- Front and sides of the tower of a floor-standing charging dock, in living rooms.
- Zero: floor below the docked robot's centre; x toward the dock, z up.
- Robot's nose: radius 186 about the origin from z 45 to 81; it gives up to 4 when pushed. A rubber strip reaches 187.5 at z 27 to 38. Charging contact is lost 6 further in.
- Foot: top at z 8, with 2 mm lugs at x 227 to 229, screws at y ±70, z 15.
- Back plate: at x 232; upper screws at y ±62, z 88, pads 3 deep.
- Circuit board: front face x 224, screws at y ±20, z 84.5, behind a 2 mm mask. Its beams leave at z 96 through a window 40 x 9; its lamp is at y −35, z 96.
- Power socket: left side, x 226.5, z 30, cut-out 8.8 x 13.8.
- Quantity: 50,000 yearly.

A robot that drives in too far has to be caught before its contacts slip off. I set the face at x 200 and let a bowed ledge reach forward to x 188.5. The nose meets it after about 2.5 mm but gives by up to 4, so the robot must stop as its nose gives; to be tested.

One ABS injection moulding forms face, sides and top, open at the back for the electronics. Walls are 2.2 mm. The sides lean by 1 degree for release. Slides close the open bottom and the socket's notch, whose edges lie along the pull.

The tower is 172 mm wide and reaches from z 8 to 112. Window and lamp have raised rims, 1 mm proud. Four bosses for the back plate start at the face. The lower two end at x 227 and the upper two at x 229, because the foot's lugs are clamped below. Two more end at x 222 for mask and board.

The model, in CadQuery:

```python
"""Dock front."""

from math import atan2, degrees, radians, sqrt, tan
import cadquery as cq

WALL = 2.2
THIN = 2.0
DRAFT = 0.6
LEAN = tan(radians(DRAFT))
RIB_BLEND = 0.6
BOSS = 6.0
PILOT = 2.3
SIDES = (1, -1)  # left, right
DOCK_X, DOCK_BACK, DOCK_HALF, DOCK_TOP, DOCK_CORNER, BEVEL = 200.0, 232.0, 86.0, 112.0, 42.0, (4.0, 7.5)
FOOT_TOP = 8.0
SLOT_Z, SLOT, LAMP_Y, LAMP_D, BEZEL = 96.0, (40.0, 9.0), -35.0, 4.2, (1.5, 1.0)
LEDGE_X, LEDGE_HALF, LEDGE_Z = 188.5, 75.0, (62.0, 82.0)
DOCK_BOARD_X = 224.0
DOCK_JACK = (226.5, 30.0)
DOCK_SCREWS = [(side * y, z) for y, z in ((70, 15), (62, 88)) for side in SIDES]
DOCK_BOARD_SCREWS = [(side * 20, 84.5) for side in SIDES]


def along_x(x, y=0, z=0):
    return cq.Workplane("YZ", origin=(x, y, z))


def spun(points, y, z):
    """A profile of (x, r) turned about the line along x through y, z."""
    return cq.Workplane("XY", origin=(0, y, z)).polyline(points).close().revolve(360, (0, 0, 0), (1, 0, 0))


def pilot_hole(d, mouth, floor, y, z):
    """A cored hole with a lead-in, d across where the screw grips."""
    r = d / 2 + 4 * LEAN
    return spun([(mouth, 0), (mouth, r + 0.3), (mouth - 0.3, r), (floor, r - (mouth - floor) * LEAN), (floor, 0)], y, z)


def bosses(part, spots, z0, z1, floor, d=BOSS, pilot=PILOT):
    """Screw bosses from z0 to their face at z1, cored back to floor."""
    for y, z in spots:
        part = part.union(spun([(z0, 0), (z0, d / 2 + (z1 - z0) * LEAN), (z1, d / 2), (z1, 0)], y, z))
        part = part.cut(pilot_hole(pilot, z1, floor, y, z))
    return part


JACK_CUT = (8.8, 13.8)


def dock_outline(x, inset, low=-10.0):
    half, top, r = DOCK_HALF - inset, DOCK_TOP - inset, DOCK_CORNER - inset
    mid = r * (1 - sqrt(0.5))
    return (
        along_x(x)
        .moveTo(-half, top - r)
        .lineTo(-half, low)
        .lineTo(half, low)
        .lineTo(half, top - r)
        .threePointArc((half - mid, top - mid), (half - r, top))
        .lineTo(r - half, top)
        .threePointArc((mid - half, top - mid), (-half, top - r))
        .close()
    )


def dock_body(inset):
    """The dock's tower with its bevel and bowed ledge, inset from the outside."""
    edge = DOCK_X + BEVEL[0] + inset / 2
    shrink = (DOCK_BACK - edge) * tan(radians(1))
    bevel = degrees(atan2(BEVEL[1] - inset / 2, BEVEL[0] - inset / 2))
    rise = DOCK_X - LEDGE_X - 1.5
    radius = (LEDGE_HALF ** 2 + rise ** 2) / (2 * rise)
    bow = cq.Workplane("XY", origin=(LEDGE_X + radius, 0, 0)).circle(radius - inset).extrude(DOCK_TOP)
    ledge = (
        along_x(DOCK_X + inset, 0, sum(LEDGE_Z) / 2)
        .rect(2 * (LEDGE_HALF - inset), LEDGE_Z[1] - LEDGE_Z[0] - 2 * inset)
        .extrude(LEDGE_X - 1 - DOCK_X - inset, taper=10)
        .intersect(bow)
    )
    tower = dock_outline(DOCK_BACK, inset).extrude(edge - DOCK_BACK, taper=1)
    front_bevel = dock_outline(edge, inset + shrink, shrink - 10).extrude(DOCK_X + inset - edge, taper=bevel)
    return tower.union(front_bevel).union(ledge)


def dock_jack_notch():
    x, z = DOCK_JACK
    return (
        along_x(DOCK_BACK, DOCK_HALF + 27, z)
        .rect(66, JACK_CUT[1] + 0.2)
        .extrude(x - JACK_CUT[0] / 2 - DOCK_BACK, taper=DRAFT)
    )


def dock_slot(x, more):
    return along_x(x, 0, SLOT_Z).rect(SLOT[0] - 6, SLOT[1] - 6).offset2D(3 + more)


face = DOCK_X + WALL
front = dock_body(0).cut(dock_body(WALL))

# open foot
foot = (
    cq.Workplane("XZ")
    .polyline([
        (DOCK_X - 1, -20),
        (DOCK_BACK + 1, -20),
        (DOCK_BACK + 1, FOOT_TOP + (DOCK_BACK - DOCK_X) * LEAN),
        (DOCK_X + 1, FOOT_TOP),
        (DOCK_X - 1, FOOT_TOP),
    ])
    .close()
    .extrude(100, both=True)
)
front = front.cut(foot)

# inside corners: around the ledge, behind the bevel, within the ledge
bevel_x = DOCK_X + BEVEL[0] + WALL / 2
front = front.edges(
    cq.selectors.BoxSelector((DOCK_X - 0.1, -76, 61), (DOCK_X + 0.1, 76, 83))
    + cq.selectors.BoxSelector((bevel_x - 0.1, -100, 0), (bevel_x + 0.1, 100, 120))
    + cq.selectors.BoxSelector((190, -74, 64), (202, 74, 80))
).fillet(0.9)

front = front.cut(dock_jack_notch())

# bezels
rim, proud = BEZEL
lamp_r = LAMP_D / 2 + rim
front = front.union(dock_slot(DOCK_X, rim).extrude(-proud, taper=20))
front = front.union(
    spun([(DOCK_X, 0), (DOCK_X, lamp_r), (DOCK_X - proud, lamp_r - proud * tan(radians(20))), (DOCK_X - proud, 0)], LAMP_Y, SLOT_Z)
)

# slot and lamp hole
depth = WALL + proud
hole_r = (LAMP_D + 0.2) / 2
front = front.cut(dock_slot(DOCK_X - proud, 0).extrude(depth, taper=2))
front = front.cut(
    spun([(DOCK_X - proud, 0), (DOCK_X - proud, hole_r), (face, hole_r - depth * tan(radians(2))), (face, 0)], LAMP_Y, SLOT_Z)
)

front = bosses(front, DOCK_SCREWS[:2], face - 0.5, DOCK_BACK - 5, face + 1)
front = bosses(front, DOCK_SCREWS[2:], face - 0.5, DOCK_BACK - 3, face + 2)
front = bosses(front, DOCK_BOARD_SCREWS, face - 0.5, DOCK_BOARD_X - THIN, face)

# feet of the bosses
front = (
    front.edges("%CIRCLE")
    .filter(lambda e: abs(e.Center().x - face) < 0.01 and BOSS / 2 < e.radius() < BOSS / 2 + 1)
    .fillet(RIB_BLEND)
)

result = front
```
